Inside the window of a current transformer, a busbar is held by two M5 screws that push it sideways, and this part takes the reaction of both. It lies in a notch of the plastic housing, 13 mm wide and 39 mm long, behind ribs that leave 2.8 mm above the notch floor. From the middle of the notch, where the floor is highest, it falls 0.24 mm to each housing face, 19.5 mm away. The screws stand 32.5 mm to each side of the middle, outside the housing, and press with 400 N each. The part must slide in lengthways, give the screws their thread, and keep the load on as the plastic settles with heat. Yearly need: 20,000.

The settling plastic calls for a spring, so the part is a plain flat whose ends bend. It measures 77 × 12.6 × 2.5 mm, which slides into the 13 mm notch behind the ribs with 0.3 mm to spare.

Each screw acts 13 mm beyond the housing face. The bending stress there is 400 × 13 / (12.6 × 2.5²/6) = 396 MPa, and the ends move by over half a millimetre. Soft C45 would yield at about that stress, so the strip is hardened and tempered.

The thickness also gives the M5 thread three pitches of 0.8 mm, enough for 400 N without a nut or a collar. The ends run 6 mm past the hole centres.

A die pierces and blanks the strip, and the holes are tapped while the steel is soft. Zinc plating follows the heat treatment.

CAD program (CadQuery, mm):

```python
"""Clamp strip. A flat that lies in a side notch and carries a clamp screw at each end."""

import cadquery as cq

CLAMP_X = 32.5
CLAMP_D = 5
STRIP_L, STRIP_W, STRIP_T = 77, 12.6, 2.5
CORNER_R = 0.6  # of stamped outlines

# Hardened and tempered: its ends spring over 0.5 under 400 N a screw, which locks the screws and takes up creep
strip = (
    cq.Workplane("XY")
    .rect(STRIP_L, STRIP_W)
    .extrude(STRIP_T)
    .edges("|Z")
    .fillet(CORNER_R)
    .faces(">Z")
    .workplane(origin=(0, 0, STRIP_T))
    .pushPoints([(-CLAMP_X, 0), (CLAMP_X, 0)])
    .hole(CLAMP_D)  # M5
)

result = strip
```
